We need the fixed ring gear for the last planetary stage of a vehicle winch, 10,000 a year. Four planets run inside it on a 36 mm radius: module 2, 21 teeth, 20 degrees, profile shift -0.15, 22 wide, starting 9.6 mm from the aluminium drum support's face. The gear housing's face lies 38 mm from that face, and the housing is about 137 across. Ten M5 screws on a 128 mm circle, starting at 0 degrees, pass through into the support. On the same circle the support has six 5 mm dowels standing 10 proud, at 18, 54, 126, 162, 198 and 342 degrees, and the housing has two 3 mm dowels standing 8 proud, at 198 and 342. The teeth take 1,073 N m, and the housing passes on another 274. Outside there is rain and road salt; inside, grease.

The planets' circle and size put the ring's pitch radius at 36 + 21 = 57, so it has 57 teeth. Each mesh carries 1,073 N m / 57 mm / 4 = 4.7 kN, or 107 MPa over width times module, which suits 42CrMo4 alloy steel. I turn the ring to 137, flush with the housing, and broach the teeth through the whole 38 mm, since a broach needs an open end.

The torque into the support is 1,347 N m. At 64 mm radius that is 3.5 kN on each of the six dowels. Their holes are reamed to 5.03, a slip fit, and blind, 10.3 deep. That leaves 2.0 mm of steel outside them and 2.3 to the tooth roots; it is thin, but the dowels push along the ring, not outward. The 3.03 holes at the other face only centre the housing. The screws get 5.3 clearance holes. The outside is painted. Both end faces stay bare and lie metal to metal on flange sealant, which keeps the rain out and the grease in.

The part in CadQuery (millimetres):

```python
"""Output ring gear."""

import math
import cadquery as cq

MODULE, RING, SHIFT = 2, 57, 0.15
PRESSURE_ANGLE = 20
BACKLASH = 0.08
RING_ADDENDUM = 0.65
BOX_D, SCREW_PCD, SCREWS, SCREW_HOLE = 137, 128, 10, 5.3
OUTPUT_RING_L = 38
DOWEL_L = 20
DOWEL_SLIP = 5.03
DOWEL_DRILL = 4.8
PEG_L = 16
PEG_SLIP = 3.03
PEG_DRILL = 2.8
RING_DOWELS, HOUSING_DOWELS = (18, 54, 126, 162, 198, 342), (198, 342)  # angles on the screws' circle: six take the gears' torque, two centre the housing


def polar(r, angle):
    return r * math.cos(math.radians(angle)), r * math.sin(math.radians(angle))


def dowel_holes(points, d, drill, depth):
    """Blind reamed holes, down from z = 0."""
    reamed = cq.Workplane("XY").pushPoints(points).circle(d / 2).extrude(-depth - 0.3)
    drilled = cq.Workplane("XY").pushPoints(points).circle(drill / 2).extrude(-depth - 1)
    return reamed.union(drilled)


def on_screw_circle(*angles):
    return [polar(SCREW_PCD / 2, a) for a in angles]


def flanks(module, teeth, shift=0.0, thinner=BACKLASH, tip=1.0, root=1.25):
    """Points up one involute flank and down the other, for each tooth of the outline. Cut out of the ring, each is a gap between its teeth; the first lies on x."""
    pitch, alpha = module * teeth / 2, math.radians(PRESSURE_ANGLE)
    base, r0, r1 = pitch * math.cos(alpha), pitch + module * (shift - root), pitch + module * (shift + tip)
    half = (module * (math.pi / 2 + 2 * shift * math.tan(alpha)) - thinner) / (2 * pitch) + math.tan(alpha) - alpha
    radii = [r0 + (r1 - r0) * k / 4 for k in range(5)]
    rolls = [math.acos(min(base / r, 1)) for r in radii]
    side = [(r, math.degrees(half - math.tan(a) + a)) for r, a in zip(radii, rolls)]
    return [[polar(r, 360 * k / teeth + way * a) for r, a in side[::-way]] for k in range(teeth) for way in (-1, 1)]


def toothed(sides):
    """The closed outline through these flanks."""
    outline = cq.Workplane("XY").moveTo(*sides[0][0]).spline(sides[0][1:], includeCurrent=True)
    for side in sides[1:]:
        outline = outline.lineTo(*side[0]).spline(side[1:], includeCurrent=True)
    return outline.close()


ring_teeth = flanks(MODULE, RING, -SHIFT, -BACKLASH, 1.25, RING_ADDENDUM)

screw_holes = (
    cq.Workplane("XY")
    .polarArray(SCREW_PCD / 2, 0, 360, SCREWS)
    .circle(SCREW_HOLE / 2)
    .extrude(OUTPUT_RING_L)
)
ring_dowels = dowel_holes(on_screw_circle(*RING_DOWELS), DOWEL_SLIP, DOWEL_DRILL, DOWEL_L / 2).mirror("XY")
housing_dowels = dowel_holes(on_screw_circle(*HOUSING_DOWELS), PEG_SLIP, PEG_DRILL, PEG_L / 2).translate((0, 0, OUTPUT_RING_L))

result = (
    cq.Workplane("XY")
    .circle(BOX_D / 2)
    .extrude(OUTPUT_RING_L)
    .edges("%CIRCLE")
    .chamfer(0.5)
    .cut(toothed(ring_teeth).extrude(OUTPUT_RING_L))
    .cut(screw_holes)
    .cut(ring_dowels)
    .cut(housing_dowels)
)
```
